Design the tyre for a radio-controlled buggy that runs on sand, gravel and tarmac. All four wheels take the same one.

- The wheel has two bead seats: 56 mm in diameter on the outer side and 76 mm on the inner side, where the wheel is hollow to make room for the suspension. The faces that locate the beads are 42 mm apart, on rims 59.6 mm in diameter on the outer side and 79.6 mm on the inner side.
- A soft foam ring inside the tyre supports it. It's 34 mm wide, and 100 mm in diameter at the middle, falling to 96 mm at its edges.
- Gearing and ride height assume an outside diameter between 105 and 115 mm; the width may be up to 50 mm.
- A driven wheel passes about 1 N m. A landing puts 145 N on it.
- It should grip loose ground and still run quietly on tarmac.
- Yearly need: 80,000.

With foam to carry the load, the rubber can be thin. The carcass is about 2 mm thick in tread and sidewalls, and the tyre measures 109 mm across and 45 mm wide.

Natural rubber is compression moulded round a core. The finished tyre must then be stripped off: its wider opening, 76 mm, has to pass over a core about 101 mm across, a stretch of a third. Thin, soft rubber does that; a heavy carcass would make it hard work.

The tread has four rows of 36 blocks, about 2 mm high. The centre blocks are notched and the shoulder blocks slotted, which adds edges for loose ground. Shoulder blocks alternate between two lengths. Low blocks also pull out of the mould easily. The beads end in flat lands, 2.5 and 3 mm wide, that lie on the wheel's seats and give glue a surface to hold.

CAD program (FreeCAD, mm):

```python
"""Tyre."""

from math import atan2, cos, degrees, radians, sin, sqrt

import FreeCAD as App
import Part
from FreeCAD import Vector

TYRE_R = 54.5
CARCASS_R = 52.5
TYRE_W = 45
TREADS = 36
OUTER_SEAT = 28
INNER_SEAT = 38
BEAD = 21

ORIGIN = Vector(0, 0, 0)
X_AXIS = Vector(1, 0, 0)
Z_AXIS = Vector(0, 0, 1)


def polar(r, angle):
    return (r * cos(radians(angle)), r * sin(radians(angle)))


def crown(z):
    """Point at height z on the arc of the carcass under the tread."""
    sagitta = CARCASS_R - 49.6
    r = (20.2**2 + sagitta**2) / (2 * sagitta)
    return (CARCASS_R - r + sqrt(r**2 - z**2), z)


def ring_sector(start, *steps):
    """Revolve an (r, z) outline through three pitches each side of the X axis.

    A step is [end] for a line or [middle, end] for an arc.
    """
    edges = []
    here = Vector(start[0], 0, start[1])
    for step in steps:
        points = [here] + [Vector(r, 0, z) for r, z in step]
        curve = Part.Arc(*points) if len(points) == 3 else Part.LineSegment(*points)
        edges.append(curve.toShape())
        here = points[-1]
    solid = Part.Face(Part.Wire(edges)).revolve(ORIGIN, Z_AXIS, 6 * pitch)
    return solid.rotated(ORIGIN, Z_AXIS, -3 * pitch)


w = TYRE_W / 2
pitch = 360 / TREADS
centre_block = [(2.4, 5.3), (9.2, 1.4), (9.2, -0.2), (5, 2.1), (4.5, 1.1), (9.8, -2), (9.8, -5), (7.4, -4.8), (0.9, -0.4), (0.9, 2.6)]
shoulder = lambda tip: [(tip, 3.3), (w + 2, 3.3), (w + 2, -3.3), (tip + 3, -3.3), (tip + 1.6, -0.6), (tip + 4.6, -0.6), (tip + 4.6, 0.6), (tip + 1, 0.6)]
tread = ring_sector(
    (52, -19.5),
    [(TYRE_R, 0), (52, 19.5)],
    [(50, 21.8)],
    [(45.5, 22.2)],
    [(45.5, 20.6)],
    [(48.5, 19)],
    [(CARCASS_R - 1, 0), (48.5, -19)],
    [(45.5, -20.6)],
    [(45.5, -22.2)],
    [(50, -21.8)],
    [(52, -19.5)],
)

blocks = []
for outline, phase in ((centre_block, 0.3), (centre_block, 1.3), (shoulder(11), 0.8), (shoulder(12.5), 1.8)):
    polygon = Part.makePolygon([Vector(42, -y, x) for x, y in outline + outline[:1]])
    block = Part.Face(polygon).extrude(Vector(15, 0, 0)).common(tread)
    for k in (-2, 0):
        turned = block.rotated(ORIGIN, Z_AXIS, (k + phase) * pitch)
        for flip in (0, 180):
            blocks += turned.rotated(ORIGIN, X_AXIS, flip).Solids

seam_z = 0.4201  # where the mould seam meets the carcass
sector = ring_sector(
    (31, 18.8),
    [(OUTER_SEAT, 18)],
    [(OUTER_SEAT, BEAD)],
    [(30, BEAD)],
    [(30.5, 21.8)],
    [(39, w + 0.2), (49.6, 20.2)],
    [crown(10), crown(seam_z)],
    [(TYRE_R - 0.5, 0.3)],  # mould seam
    [(TYRE_R - 0.5, -0.3)],
    [crown(-seam_z)],
    [crown(-10), (49.6, -20.2)],
    [(45, -21.8), (40.5, -22.2)],
    [(40, -BEAD)],
    [(INNER_SEAT, -BEAD)],
    [(INNER_SEAT, -18.5)],
    [(42, -20)],
    [(47.8, -18.6)],
    [(CARCASS_R - 2, 0), (47.8, 18.6)],
    [(39, w - 1.8), (31, 18.8)],
)
corners = [(0, 0), polar(70, -pitch), polar(70, pitch), (0, 0)]
wedge = Part.Face(Part.makePolygon([Vector(x, y, -TYRE_W) for x, y in corners]))
wedge = wedge.extrude(Vector(0, 0, 2 * TYRE_W))
sector = sector.multiFuse(blocks).common(wedge)
skin = [
    face
    for face in sector.Faces
    if abs(abs(degrees(atan2(face.CenterOfMass.y, face.CenterOfMass.x))) - pitch) > 1e-3
]

shell = Part.makeCompound(
    [
        face.rotated(ORIGIN, Z_AXIS, k * pitch)
        for k in range(0, TREADS, 2)
        for face in skin
    ]
)
shell.sewShape()
result = Part.Solid(shell.Shells[0])
Part.show(result)
```
